Round the neck opening of a robot's torso runs a raised, rounded rim, and this piece is its front left end. It sits astride the moulded torso's top edge, which slopes down toward the front by 12 degrees and runs from 85 mm left of the robot's axis at 1,241 mm height, on the seam between the torso's halves, to a point about 70 mm left and 56 mm ahead at 1,229 mm, where the neckline cuts it off. At the seam it has to continue the rear rim, a round of 11 mm radius, yet let the torso's halves come apart; hands brush over it, and the yearly number is 300.

A round rim that bulges over an edge would undercut the torso's mould, so it has to be a piece of its own. It is about 60 mm long and curves in two directions. For 300 a year I sinter it from PA12 powder, which needs no tool and no draft, then smooth and paint it.

Its section is a circle swept along the torso's edge. The radius starts at the 11 mm of the rear rim and falls over 10 and 7 to 3 mm, so the rim fades toward the neckline. It still ends there in a flat face that stands about 2 mm off the torso. Left sharp, the exposed edge of that face could catch a sleeve, so it is rounded to a 1 mm radius.

The torso's own shape, with 0.15 mm for glue, is cut out of the underside, so the piece rests on the top edge and the outside at once and finds its place while the glue sets. At the seam it stops 0.15 mm short of the middle plane, and the torso's halves part freely.

CAD program (build123d, mm):

```python
"""Left collar tip."""

import math
from bisect import bisect
from functools import cache
from build123d import *

FRONT, REAR = -1, 1  # along y
LEFT, RIGHT = SIDES = (1, -1)  # along x, as the robot sees it
SEAM_DRAFT = math.tan(math.radians(3))  # shells at their seam
BOND = 0.15  # glue line
TORSO = (
    (815, 102, 97, 93, 2.15),
    (880, 106, 101, 93, 2.15),
    (950, 122, 114, 97, 2.25),
    (1020, 150, 125, 102, 2.4),
    (1080, 177, 125, 104, 2.6),
    (1130, 185, 115, 101, 2.7),
    (1175, 179, 98, 93, 2.7),
    (1205, 150, 82, 84, 2.5),
    (1230, 108, 68, 76, 2.3),
    (1262, 40, 52, 64, 2.2),
)
COLLAR_Z = 1231
COLLAR_SLOPE = 12
COLLAR_RISE = 10
COLLAR_ROLL = ((-52, 3), (-38, 7), (-20, 10), (0, 11), (25, 10), (55, 7), (90, 4))  # angle from the seam rearward, radius
COLLAR_END_R = 1  # rounds the edge of the rim's ends, which would catch a sleeve


@cache
def curvatures(rows):
    """Second derivatives of the fair curves through a table of rows."""
    steps = [b[0] - a[0] for a, b in zip(rows, rows[1:])]
    bends = [[0.0] * len(rows[0]) for _ in rows]
    for _ in range(40):
        for k in range(1, len(rows) - 1):
            g, h = steps[k - 1], steps[k]
            bends[k] = [
                (6 * ((c - b) / h - (b - a) / g) - g * p - h * q) / (2 * (g + h))
                for a, b, c, p, q in zip(*rows[k - 1 : k + 2], bends[k - 1], bends[k + 1])
            ]
    return bends


def row_at(rows, z):
    k = min(max(bisect([row[0] for row in rows], z) - 1, 0), len(rows) - 2)
    step = rows[k + 1][0] - rows[k][0]
    t = (z - rows[k][0]) / step
    return [
        (1 - t) * a + t * b + step**2 / 6 * (((1 - t) ** 3 - (1 - t)) * p + (t**3 - t) * q)
        for a, b, p, q in zip(*rows[k : k + 2], *curvatures(rows)[k : k + 2])
    ][1:]


def skin_point(rows, z, turn, side):
    """A point of the skin; turn runs from 0 at the left seam to pi at the right one."""
    width, front, rear, fullness = row_at(rows, z)
    depth = front if side == FRONT else rear
    c, s = math.cos(turn), math.sin(turn)
    swell = 1 + (2 ** (0.5 - 1 / fullness) - 1) * (2 * c * s) ** 2 - SEAM_DRAFT * depth / width * s * c**8
    return Vector(width * swell * c, side * depth * swell * s, z)


def skin_normal(rows, z, turn, side):
    across = skin_point(rows, z, turn + 0.001, side) - skin_point(rows, z, turn - 0.001, side)
    upward = skin_point(rows, z + 0.1, turn, side) - skin_point(rows, z - 0.1, turn, side)
    return across.cross(upward).normalized() * side


def section_points(rows, z, side, inset, count=16):
    points = []
    for k in range(count + 1):
        turn = math.pi * k / count
        normal = skin_normal(rows, z, turn, side)
        way = Vector(normal.X, normal.Y if 0 < k < count else 0, 0)
        points.append(skin_point(rows, z, turn, side) - way * (inset / way.dot(normal)))
    return points


def section_wire(*halves):
    edges = [Edge.make_spline(points, parameters=list(range(len(points)))) for points in halves]
    return Wire(edges if len(edges) == 2 else [*edges, Edge.make_line(halves[0][-1], halves[0][0])])


@cache
def skin(rows, inset, z0, z1, *sides):
    """The body between two heights, inset from the skin: its front half, its rear half, or both."""
    count = max(8, round((z1 - z0) / (rows[-1][0] - rows[0][0]) * 32))
    heights = [z0 + (z1 - z0) * k / count for k in range(count + 1)]
    return Solid.make_loft([section_wire(*(section_points(rows, z, side, inset) for side in sides)) for z in heights])


def symmetric(half):
    """An outline's points from its left half, which ends on the middle."""
    return [*half, *((-x, *rest) for x, *rest in reversed(half) if round(x, 6))]


def facing(side, x, y, z):
    """A plane at that point whose normal looks to the front or to the rear."""
    return Plane((x, y, z), x_dir=(-side, 0, 0), z_dir=(0, side, 0))


def collar_plane(lift):
    return Plane(Pos(0, 0, COLLAR_Z) * Rot(COLLAR_SLOPE, 0, 0)).offset(lift)


def neckline_point(angle):
    """On the torso's top edge, at an angle from the left seam rearward."""
    side, turn = (FRONT, abs(angle)) if angle < 0 else (REAR, angle)
    z = COLLAR_Z
    for _ in range(8):
        at = skin_point(TORSO, z, math.radians(turn), side)
        z -= collar_plane(COLLAR_RISE).to_local_coords(at).Z
    return at


@cache
def collar_roll():
    """The raised rim round the neck; bonded on each half of the torso, as it would undercut their moulds"""
    stations = symmetric([(*(neckline_point(angle) - Vector(0, 0, 1.5)), r) for angle, r in COLLAR_ROLL])
    path = Edge.make_spline([at for *at, _ in stations])
    with BuildPart() as roll:
        for *at, r in stations:
            way = path.tangent_at(Vector(at))
            with BuildSketch(Plane(at, x_dir=way.cross(Vector(0, 0, 1)).cross(way) * -1, z_dir=way)):
                Circle(r)
        loft()
        fillet([edge for end in roll.faces().filter_by(GeomType.PLANE) for edge in end.edges()], COLLAR_END_R)
        add(skin(TORSO, -BOND, 1200, 1261, FRONT, REAR).split(collar_plane(COLLAR_RISE + BOND), Keep.BOTTOM), mode=Mode.SUBTRACT)
    return roll.part


hand = LEFT

with BuildPart() as tip:
    add(collar_roll())
    split(bisect_by=facing(FRONT, 0, -BOND, 0))
    split(bisect_by=Plane((0, 0, 0), z_dir=(hand, 0, 0)))

result = tip.part
```
